- Takes the pull of two tendons and presses it on the tip of an index finger.
- Datum: the fingertip's end, on the finger's axis; distances run back toward the hand.
- Fingertips of 16 to 18 mm, held between two foam pads, 3 mm thick and 9 long, on nail and pulp.
- Upper tendon: a loop of 0.45 mm line, whose two legs arrive 18 mm back, 16.5 mm above the axis and 15 mm apart.
- Lower tendon: the same line, 14.5 mm back, 17 mm below the axis, legs 20 mm apart.
- Each tendon pulls toward the hand with 14.5 N.
- The wearer pulls it on and off by hand. Nothing may reach further back than 20 mm, where the bending finger needs the room.
- Ten a year, as light as it can be.

With 3 mm pads in a 21 mm bore, 15 mm stays free, so the smallest fingertip is still gripped. The outside is 24 mm across and 19 mm long, with a 1 mm dome and a 1.5 mm skirt.

A slit on each side, 10.8 mm long, lets the two halves spring over the finger. It narrows from 7 mm to a rounded 1.6 mm end. The tendons pull on ears well outside the skirt and so bend the halves about these ends. A flat inside the dome thickens the wall there to 2.2 mm; I estimate 32 MPa at full pull, which is to be tested.

The ears are 3.5 mm thick with 1.5 mm holes. A crossbar joins the upper pair, and the lower pair sits 3.5 mm ahead of the mouth.

PA12 powder printing suits ten a year, and with the mouth up the ears lie along the layers.

CAD program (build123d, mm):

```python
"""Fingertip cap. The origin is the centre of its dome, 11 mm back from the fingertip's end; the mouth looks along +Y, the nail along +Z."""

import math
from build123d import *

EYE_BLEND = 1.5
CAP_D, CAP_BORE, CAP_WALL, CAP_SKIRT, CAP_LEAD = 24, 21, 1, 7, 0.5
CAP_SLIT_W, CAP_SLIT_L, CAP_SLIT_END = 7, 10, 1.6
CAP_ROOT_WALL, CAP_ROOT_TURN = 2.2, 30  # the tendons bend the cap's halves about the slits' roots, where a flat inside the dome thickens the wall
CAP_EAR_D, CAP_EAR_T, CAP_HOLE_D, CAP_BAR_Z = 5, 3.5, 1.5, 15
CAP_UPPER_EAR, CAP_LOWER_EAR, CAP_LOWER_SET = (7.5, 16.5), (10, -17), 3.5


def post(width, height):
    """An upright with a round top, whose centre stands at that height."""
    with BuildSketch(mode=Mode.PRIVATE) as outline:
        Rectangle(width, height, align=(Align.CENTER, Align.MIN))
        with Locations((0, height)):
            Circle(width / 2)
    return outline.sketch


def cap_room():
    """Room for the fingertip and the pads, with a lead-in, and a flat at the root of each slit."""
    dome = CAP_D / 2 - CAP_WALL
    with BuildPart(mode=Mode.PRIVATE) as room:
        with BuildSketch():
            with BuildLine():
                floor = CenterArc((0, 0), dome, -90, math.degrees(math.asin(CAP_BORE / 2 / dome)))
                Polyline(floor @ 1, (CAP_BORE / 2, CAP_SKIRT - CAP_LEAD), (CAP_BORE / 2 + CAP_LEAD, CAP_SKIRT), (0, CAP_SKIRT), (0, -dome))
            make_face()
        revolve(axis=Axis.Y)
        for turn in (-CAP_ROOT_TURN, 180 + CAP_ROOT_TURN):
            split(bisect_by=Plane.YZ.rotated((0, 0, turn)).offset(CAP_D / 2 - CAP_ROOT_WALL), keep=Keep.BOTTOM)
    return room.part


r = CAP_D / 2
with BuildPart() as cap:
    with BuildSketch():
        with BuildLine():
            CenterArc((0, 0), r, -90, 90)
            Polyline((r, 0), (r, CAP_SKIRT), (0, CAP_SKIRT), (0, -r))
        make_face()
    revolve(axis=Axis.Y)
    with BuildSketch(Plane.XZ.offset(-CAP_SKIRT)) as bar:  # crossbar, with an ear at each end
        Rectangle(2 * CAP_UPPER_EAR[0], CAP_BAR_Z, align=(Align.CENTER, Align.MIN))
        for side in (-1, 1):
            add(post(CAP_EAR_D, math.hypot(*CAP_UPPER_EAR)), rotation=side * math.degrees(math.atan2(*CAP_UPPER_EAR)))
        fillet([v for v in bar.vertices() if abs(v.Y - CAP_BAR_Z) < 0.01], EYE_BLEND)
    extrude(amount=CAP_EAR_T)
    with BuildSketch(Plane.XZ.offset(CAP_LOWER_SET - CAP_SKIRT)):
        for side in (-1, 1):
            add(post(CAP_EAR_D, math.hypot(*CAP_LOWER_EAR)), rotation=side * math.degrees(math.atan2(*CAP_LOWER_EAR)))
    extrude(amount=CAP_EAR_T)
    add(cap_room(), mode=Mode.SUBTRACT)
    with BuildSketch(Plane.YZ):  # a slit on each side lets it spring over the finger
        root = CAP_SKIRT - CAP_SLIT_L
        Polygon((CAP_SKIRT, CAP_SLIT_W / 2), (root, CAP_SLIT_END / 2), (root, -CAP_SLIT_END / 2), (CAP_SKIRT, -CAP_SLIT_W / 2), align=None)
        with Locations((root, 0)):
            Circle(CAP_SLIT_END / 2)
    extrude(amount=CAP_D, both=True, mode=Mode.SUBTRACT)
    with BuildSketch(Plane.XZ.offset(-CAP_SKIRT)):
        with Locations(*((side * x, z) for x, z in (CAP_UPPER_EAR, CAP_LOWER_EAR) for side in (-1, 1))):
            Circle(CAP_HOLE_D / 2)
    extrude(amount=CAP_SKIRT, mode=Mode.SUBTRACT)

result = cap.part
```
